A power spring that rewinds a hose reel needs a housing that turns with the drum. Spring and housing are to be exchanged as one closed unit.

- Spring: strip 85 x 0.85 mm, 22 m long, banded to 275 mm for fitting. Its outer end is a hook 65 mm wide, bent to a 3 mm radius. It pulls with 19 N m, and the pack presses outward with an estimated hoop force of 400 N.
- A 2 mm plastic disc, 286 mm across, lies on each side of the strip.
- The unit slides into a drum collar whose narrowest bore is 302.8 mm.
- Axially, 94.8 mm is free between the fixed hub's base, 75 mm across, and the drum's bulkhead.
- The hub's 62 mm arbor reaches in through the outer side.
- Four brackets are welded to the outer side and carry the unit.
- Damp air; 2,000 a year.

The case is a cup drawn from 1 mm 304, 294 mm across and 92 mm deep. Inside it leaves 90 mm for 85 mm of strip and two 2 mm discs. Once the spring is in, the rim is rolled inward by 12 mm over the inner disc, which shuts the unit without screws.

The spring's hook hangs through a window in the wall and bears on its edge with 19,000/147 = 129 N. Outside the wall, the hook stands up to 3.1 mm proud and keeps 1.3 mm to the collar.

The window is closed on all sides. A slot open at the rim would cut the hoop, and the pack's push would spread the case until it no longer entered the drum. At 12 x 70 mm with R2 corners, the window gives the hook 2.5 mm at each end. It is pierced from the side after drawing.

An 82 mm hole in the floor clears the hub's base. Four shallow beads stiffen the floor between the brackets.

CAD program (FreeCAD, mm):

```python
"""Spring case. Once the spring is in, the rim is rolled over the inner separator: the motor is fitted and changed as a shut cartridge.
The outer hook hangs in a window, so that the rim stays a closed hoop round the spring's pack."""

import math

import FreeCAD as App
import Part
from FreeCAD import Vector

PRESS_R = 3
FLANGE_AT = 147.5
DRUM_T = 1.2
END_FLOAT = 0.5
STRIP_W = 85
HOOK_R = 3
HOOK_SLOT = 12
OUTER_HOOK_W = 65
CASE_D = 294
CASE_T = 1
CASE_HOLE = 82
CASE_PROUD = 7.5
CASE_LIP = 12
CASE_AT = FLANGE_AT + DRUM_T + CASE_PROUD
RIBS, RIB_CIRCLE_R, RIB_L, RIB_R, RIB_H = 4, 92, 70, 9, 2.5
DISC_T = 2
SPRING_AT = CASE_AT - CASE_T - DISC_T - END_FLOAT - STRIP_W / 2
CASE_DEPTH = 2 * (CASE_AT - SPRING_AT)
WINDOW_Y, WINDOW_L, WINDOW_R = HOOK_R - 0.5 + HOOK_SLOT / 2, OUTER_HOOK_W + 5, 2
COS_45 = math.sqrt(0.5)


def bead(length, radius, height, skin):
    """The form of a round-ended bead along X, pressed up from z = 0 and grown by skin."""
    r = radius + skin
    axis_z = height - radius
    above = Part.makeBox(
        2 * length, 4 * radius, 2 * radius, Vector(-length, -2 * radius, skin - 0.5)
    )
    slab_l, slab_w = length + 2 * radius + 7, 2 * radius + 7
    slab = Part.makeBox(
        slab_l, slab_w, 0.5, Vector(-slab_l / 2, -slab_w / 2, skin - 0.5)
    )
    start = Vector(-length / 2 - r, 0, axis_z)
    left = Vector(-length / 2, r, axis_z)
    right = Vector(length / 2, r, axis_z)
    end = Vector(length / 2 + r, 0, axis_z)
    profile = Part.Wire([
        Part.Arc(
            start, Vector(-length / 2 - r * COS_45, r * COS_45, axis_z), left
        ).toShape(),
        Part.LineSegment(left, right).toShape(),
        Part.Arc(
            right, Vector(length / 2 + r * COS_45, r * COS_45, axis_z), end
        ).toShape(),
        Part.LineSegment(end, start).toShape(),
    ])
    part = (
        Part.Face(profile)
        .revolve(Vector(0, 0, axis_z), Vector(1, 0, 0), 360)
        .common(above)
        .fuse(slab)
        .removeSplitter()
    )
    flats = [f for f in part.Faces if isinstance(f.Surface, Part.Plane)]
    top = max(flats, key=lambda f: f.CenterOfMass.z)
    inner = [w for w in top.Wires if not w.isSame(top.OuterWire)][0]
    return part.makeFillet(PRESS_R - skin, inner.Edges)


def pan_form(d, depth, t, skin):
    """The room inside a drawn pan, grown by skin. The outside of its floor is z = 0."""
    part = Part.makeCylinder(d / 2 - t + skin, depth - t + skin, Vector(0, 0, -depth))
    top = max(part.Edges, key=lambda e: e.CenterOfMass.z)
    return part.makeFillet(PRESS_R + skin, [top])


def case_form(skin, depth):
    part = pan_form(CASE_D, depth, CASE_T, skin)
    rib = bead(RIB_L, RIB_R, RIB_H, skin).translated(Vector(RIB_CIRCLE_R, 0, -CASE_T))
    for i in range(RIBS):
        part = part.fuse(
            rib.rotated(Vector(0, 0, 0), Vector(0, 0, 1), 45 + i * 360 / RIBS)
        )
    return part.removeSplitter()


wall_to = CASE_DEPTH - PRESS_R - CASE_T
bend_x = CASE_D / 2 - CASE_T - PRESS_R
bend_out = PRESS_R + CASE_T

wall_in = Vector(bend_x + PRESS_R, 0, -wall_to)
wall_out = Vector(bend_x + bend_out, 0, -wall_to)
bend_bottom = Vector(bend_x, 0, -CASE_DEPTH)
lip_bottom = Vector(CASE_D / 2 - CASE_LIP, 0, -CASE_DEPTH)
lip_top = Vector(CASE_D / 2 - CASE_LIP, 0, CASE_T - CASE_DEPTH)
bend_top = Vector(bend_x, 0, CASE_T - CASE_DEPTH)

lip_profile = Part.Wire([
    Part.LineSegment(wall_in, wall_out).toShape(),
    Part.Arc(
        wall_out,
        Vector(bend_x + bend_out * COS_45, 0, -wall_to - bend_out * COS_45),
        bend_bottom,
    ).toShape(),
    Part.LineSegment(bend_bottom, lip_bottom).toShape(),
    Part.LineSegment(lip_bottom, lip_top).toShape(),
    Part.LineSegment(lip_top, bend_top).toShape(),
    Part.Arc(
        bend_top,
        Vector(bend_x + PRESS_R * COS_45, 0, -wall_to - PRESS_R * COS_45),
        wall_in,
    ).toShape(),
])
lip = Part.Face(lip_profile).revolve(Vector(0, 0, 0), Vector(0, 0, 1), 360)

hole = Part.makeCylinder(CASE_HOLE / 2, 2 * CASE_DEPTH, Vector(0, 0, -CASE_DEPTH))

window = Part.makeBox(
    3 * CASE_T,
    HOOK_SLOT,
    WINDOW_L,
    Vector(
        CASE_D / 2 - 3 * CASE_T,
        -WINDOW_Y - HOOK_SLOT / 2,
        -CASE_DEPTH / 2 - WINDOW_L / 2,
    ),
)
window = window.makeFillet(
    WINDOW_R,
    [e for e in window.Edges if abs(e.tangentAt(e.FirstParameter).x) > 0.9],
)

result = (
    case_form(CASE_T, wall_to)
    .cut(case_form(0, wall_to))
    .fuse(lip)
    .cut(hole)
    .cut(window)
    .removeSplitter()
)
Part.show(result)
```
